- Seals a plastic cap over a motor in a robot's wrist against welding fume and grinding dust.
- All sizes from the cap's centre, across × up.
- Cap: rim 78 × 81 mm outside with 11 mm corners, walls 3 mm thick.
- Casting: flat face; its opening reaches 30 mm to one side, 34 to the other, and 35 up and down.
- An M4 earth screw sits on a rib in that opening, level with the face, at (0, -32). Its washer is 8 mm across and must stay clear of the gasket.
- Four M4 screws at (±31, ±32) pass through.
- Gap left for it once the screws are tight: 0.8 mm.
- The motor warms the joint to perhaps 80 °C. Oil mist is possible.
- The cap comes off for service and goes back on the same seal.
- 300 a year.

A flat joint with light screws and a plastic cap wants a soft gasket. Chloroprene stands warmth and oil mist, and die cutting from 1 mm sheet makes the whole shape in one stroke. The 0.8 mm gap squeezes it by a fifth.

The outline is the cap's own, 78 × 81 mm with 11 mm corners, so nothing sticks out to catch spatter.

The window is 68 × 73 mm. That leaves a strip 5 mm wide at the sides and 4 mm at top and bottom. It covers the 3 mm cap wall with a little to spare for misplacement, and along the straight sides it stays out of the casting's opening. The earth screw's washer reaches 36 mm down and the window 36.5, so the bottom strip can't be wider: only 0.5 mm is left between them.

The window's corners have a 26 mm radius. They leave about 3 mm of rubber between each 4.5 mm screw hole and the window, so the holes don't tear out and the screws keep the gasket from shifting.

The model, in build123d:

```python
"""Wrist cap gasket."""

import math
from collections import namedtuple
from build123d import *

LEAD_IN = 0.5
SEAL_LEAD_IN, SEAL_ANGLE = 2, 30  # long, and degrees from the axis, where an O-ring goes into a bore
GASKET = 1
PITCH = {3: 0.5, 4: 0.7, 5: 0.8, 6: 1, 8: 1.25, 10: 1.5, 12: 1.75, 16: 2}  # ISO 261
CLEAR = {3: 3.4, 4: 4.5, 5: 5.5, 6: 6.6, 8: 9, 10: 11, 12: 13.5, 16: 18}  # ISO 273
X, Y, Z = Vector(1, 0, 0), Vector(0, 1, 0), Vector(0, 0, 1)
ORIGIN = Vector(0, 0, 0)


def outline(corners):
    """A face in XY through corners (x, y) or (x, y, radius)."""
    points, runs = [Vector(c[0], c[1]) for c in corners], []
    for k, corner in enumerate(corners):
        at, radius = points[k], corner[2] if len(corner) > 2 else 0
        back, on = (points[k - 1] - at).normalized(), (points[(k + 1) % len(points)] - at).normalized()
        half = math.radians(back.get_angle(on)) / 2
        reach, bulge = radius / math.tan(half), radius / math.sin(half) - radius
        runs.append((at + back * reach, at + (back + on).normalized() * bulge, at + on * reach) if radius else (at,))
    edges = []
    for run, following in zip(runs, runs[1:] + runs[:1]):
        if len(run) == 3:
            edges.append(Edge.make_three_point_arc(*run))
        if (run[-1] - following[0]).length > 1e-6:
            edges.append(Edge.make_line(run[-1], following[0]))
    face = Face(Wire(edges))
    return face if face.normal_at().Z > 0 else outline(corners[::-1])


def oblong(x0, x1, y0, y1, radius=0):
    return [(x0, y0, radius), (x1, y0, radius), (x1, y1, radius), (x0, y1, radius)]


def prism(plane, corners, height):
    return Solid.extrude(plane * outline(corners), plane.z_dir * height)


def spun(profile, at=ORIGIN, way=Z):
    """A body of revolution from (radius, height) or (radius, height, fillet)."""
    return seat(at, way) * Solid.revolve(Plane.XZ * outline(profile), 360, Axis.Z)


def rod(at, way, d, length):
    return Solid.make_cylinder(d / 2, length, Plane(seat(at, way)))


def across(way):
    """The two axes that sizes on a face are given along."""
    if abs(way.Y) > 0.999:
        return X, Z
    return (Y, Z) if abs(way.X) > 0.999 else (Y.cross(way).normalized() * math.copysign(1, way.Z), Y)


def seat(at, way):
    return Plane(at, x_dir=across(way)[0], z_dir=way).location


def grid(xs, ys, zs):
    return [Vector(x, y, z) for x in xs for y in ys for z in zs]


Cut = namedtuple("Cut", "kind way spots size depth more")


def spots_of(spots):
    return [Vector(s) for s in (spots if isinstance(spots, list) else [spots])]


def lead_in(cut):
    """How much wider a bore's mouth is a side, and how long its lead-in."""
    return (SEAL_LEAD_IN * math.tan(math.radians(SEAL_ANGLE)), SEAL_LEAD_IN) if cut.kind == "seal bore" else (LEAD_IN, LEAD_IN)


def drilled(way, spots, d, depth):
    return Cut("drill", way, spots_of(spots), d, depth, None)


def tapped(way, spots, m, depth, pitch=None):
    return Cut("tap", way, spots_of(spots), m, depth, pitch or PITCH[m])


CUTTER_CORNER = 9.525  # of a 3/4 inch end mill
DRILL_POINT = math.tan(math.radians(20)) / 2  # height of a 140 degree point over its diameter
TAP_RUN_OUT = 2.5  # pitches that the drill goes past the thread
REAM_STOCK = 0.2


def cutters(cut):
    for spot in cut.spots:
        if cut.kind == "face" and isinstance(cut.size, tuple):
            w, h = cut.size
            yield prism(Plane(seat(spot, cut.way)), oblong(-w / 2, w / 2, -h / 2, h / 2, CUTTER_CORNER), cut.depth)
        elif cut.kind == "face":
            yield rod(spot, cut.way, cut.size, cut.depth)
        elif cut.kind in ("bore", "seal bore"):
            r, (wider, long) = cut.size / 2, lead_in(cut)
            yield spun([(0, 0), (r + wider, 0), (r, -long), (r, -cut.depth), (0, -cut.depth)], spot, cut.way)
        elif cut.kind in ("tap", "ream") and cut.more:
            less, further = (cut.more, TAP_RUN_OUT * cut.more) if cut.kind == "tap" else (REAM_STOCK, cut.more)
            r, core, end = cut.size / 2, round(cut.size - less, 1) / 2, -cut.depth - further
            yield spun([(0, 0), (r, 0), (r, -cut.depth), (core, -cut.depth), (core, end), (0, end - 2 * core * DRILL_POINT)], spot, cut.way)
        elif cut.kind == "drill" and cut.more:
            yield spun([(0, 0), (cut.size / 2, 0), (cut.size / 2, -cut.depth), (0, -cut.depth - cut.more)], spot, cut.way)
        else:
            yield rod(spot, -cut.way, cut.size, cut.depth)


def machined(blank, cuts):
    """The blank with its features cut."""
    with BuildPart() as piece:
        add(blank)
        if cuts:
            add([tool for cut in cuts.values() for tool in cutters(cut)], mode=Mode.SUBTRACT)
    return piece.part


class Sheet:
    """A blank in XY with its underside on z = 0. folds are (x, angle) along y, upward if positive, with an inner radius of `radius` thicknesses.
    x is measured along the underside through the sharp corners. holes (x, y, d) and windows are cut with the blank;
    drills (x, y, d) and taps (x, y, thread) follow in a jig."""

    def __init__(self, thickness, corners, holes=(), windows=(), drills=(), taps=(), folds=(), radius=1):
        self.radius, self.k = radius * thickness, 0.43 if radius > 1 else 0.38
        self.t, self.corners, self.holes, self.windows, self.drills, self.taps, self.folds = thickness, corners, holes, windows, drills, taps, folds

    def allowance(self, angle):
        return math.radians(abs(angle)) * (self.radius + self.k * self.t)

    def setback(self, angle):
        return (self.radius + self.t * (angle > 0)) * math.tan(math.radians(abs(angle)) / 2)

    def flat(self, x):
        return x - sum(2 * self.setback(angle) - self.allowance(angle) for at, angle in self.folds if at < x)

    def bend_lines(self):
        return [(self.flat(at) - self.setback(angle) + self.allowance(angle) / 2, angle) for at, angle in self.folds]

    def at(self, x, y, z=0):
        """Where a point of the blank lies once it is folded."""
        place, done = Location(), 0
        for fold, angle in self.folds:
            if fold < x:
                place, done = place * Pos(fold - done, 0, 0) * Rot(0, -angle, 0), fold
        return place * Pos(x - done, y, z)

    def legs(self):
        """The underside's plane of each flat leg."""
        return [Plane(self.at(x, 0)) for x in (min(c[0] for c in self.corners), *(fold + 1 for fold, _ in self.folds))]

    def blank(self):
        face, *windows = [outline([(self.flat(c[0]), *c[1:]) for c in corners]) for corners in (self.corners, *self.windows)]
        holes = [Face(Wire.make_circle(d / 2, Plane((self.flat(x), y, 0)))) for x, y, d in self.holes]
        return face.cut(*windows, *holes).faces()[0] if windows or holes else face

    def cuts(self):
        top = lambda x, y: (self.at(x, y).z_axis.direction, self.at(x, y, self.t).position)
        return {**{f"hole {k + 1}": drilled(*top(x, y), d, self.t) for k, (x, y, d) in enumerate(self.drills)},
                **{f"thread {k + 1}": tapped(*top(x, y), m, self.t + 2 * PITCH[m]) for k, (x, y, m) in enumerate(self.taps)}}


def screw_holes(spots, u=X, m=4):
    return [(s.dot(u), s.Z, CLEAR[m]) for s in spots]


TOWER_TOP, TOWER_SIDE = -40, 39
CAP_SCREWS = grid([TOWER_TOP], (-31, 31), (-32, 32))
CAP_RIM = oblong(-TOWER_SIDE, TOWER_SIDE, -40.5, 40.5, 11)
WRIST_CAP_GASKET = Sheet(GASKET, CAP_RIM, screw_holes(CAP_SCREWS, Y), [oblong(-34, 34, -36.5, 36.5, 26)])
sheet = WRIST_CAP_GASKET

blank, far = sheet.blank(), 2000
strip = lambda x0, x1: (blank & outline(oblong(x0, x1, -far, far))).faces()
place, start = Location(), -far
with BuildPart() as piece:
    for middle, angle in sheet.bend_lines():
        length = sheet.allowance(angle)
        begin = middle - length / 2
        add([place * Solid.extrude(leg, Z * sheet.t) for leg in strip(start, begin)])
        centre = Vector(begin, 0, sheet.t + sheet.radius if angle > 0 else -sheet.radius)
        for zone in strip(begin, begin + length):
            box = zone.bounding_box()
            edge = Plane.YZ.offset(begin) * outline(oblong(box.min.Y, box.max.Y, 0, sheet.t))
            add(place * Solid.revolve(edge, abs(angle), Axis(centre, -Y if angle > 0 else Y)))
        place, start = place * Pos(centre) * Rot(0, -angle, 0) * Pos(-centre - X * length), begin + length
    add([place * Solid.extrude(leg, Z * sheet.t) for leg in strip(start, far)])

result = machined(piece.part, sheet.cuts())
```
